Two supports carry the floor of a bottle basket that hangs under a lid and rises out of a cold, wet well.

- Each hangs from a flat bar, 3 mm thick, under the lid. It meets the bar at two points, 203 mm apart, and is joined to it for good; the bar's holes will be made to suit. Depths count from the bar's upper face, which must stay flat.
- Six floor wires cross it at 15, 45 and 75 mm to each side of its middle. Their undersides lie 259.5 mm deep.
- Nothing may reach deeper than 267 mm, or the raised basket will not clear the well's rim.
- The shaft is 224 mm wide, and further wires are fixed to the outer sides of the supports.
- Worst load: all 7 kg of bottles over one support.
- 20 a year.

A single bent wire does the whole job, with no joint at the loaded corners. Stainless 304 suits the damp and welds well.

The wire's size follows from the load. Six crossings share 69 N, and if the legs give no help in bending, the moment at the middle is 34.3 × 101.5 − 11.4 × (15 + 45 + 75) = 1,940 N mm. In 5 mm wire that is 158 MPa. In 4 mm wire it would be 309 MPa, over the 210 MPa yield of soft 304.

With 5 mm the lowest point lies 264.5 mm deep, inside the limit of 267. The outside width is 208 mm, which leaves 8 mm at each side of the shaft for the other wires. Both corners bend to a 10 mm radius on the wire's centreline, so one tool makes them. The legs end 0.4 mm below the bar's upper face, which leaves room for the weld without a bump under the lid.

The model, in CadQuery:

```python
"""Stirrup.

The origin lies on the wire's centreline, in the middle of its bottom run. z points up, and the bar's upper face is at z = 262.
"""

import cadquery as cq

PAN_Z = 638
BASKET_Z = 376
BASKET_X = 101.5
STIRRUP_D = 5
WIRE_BEND = 10

STIRRUP_TOP = PAN_Z - BASKET_Z - 0.4

path = (
    cq.Workplane("XZ")
    .moveTo(-BASKET_X, STIRRUP_TOP)
    .lineTo(-BASKET_X, WIRE_BEND)
    .tangentArcPoint((-BASKET_X + WIRE_BEND, 0), relative=False)
    .lineTo(BASKET_X - WIRE_BEND, 0)
    .tangentArcPoint((BASKET_X, WIRE_BEND), relative=False)
    .lineTo(BASKET_X, STIRRUP_TOP)
)

result = (
    cq.Workplane("XY", origin=(-BASKET_X, 0, STIRRUP_TOP))
    .circle(STIRRUP_D / 2)
    .sweep(path)
)
```
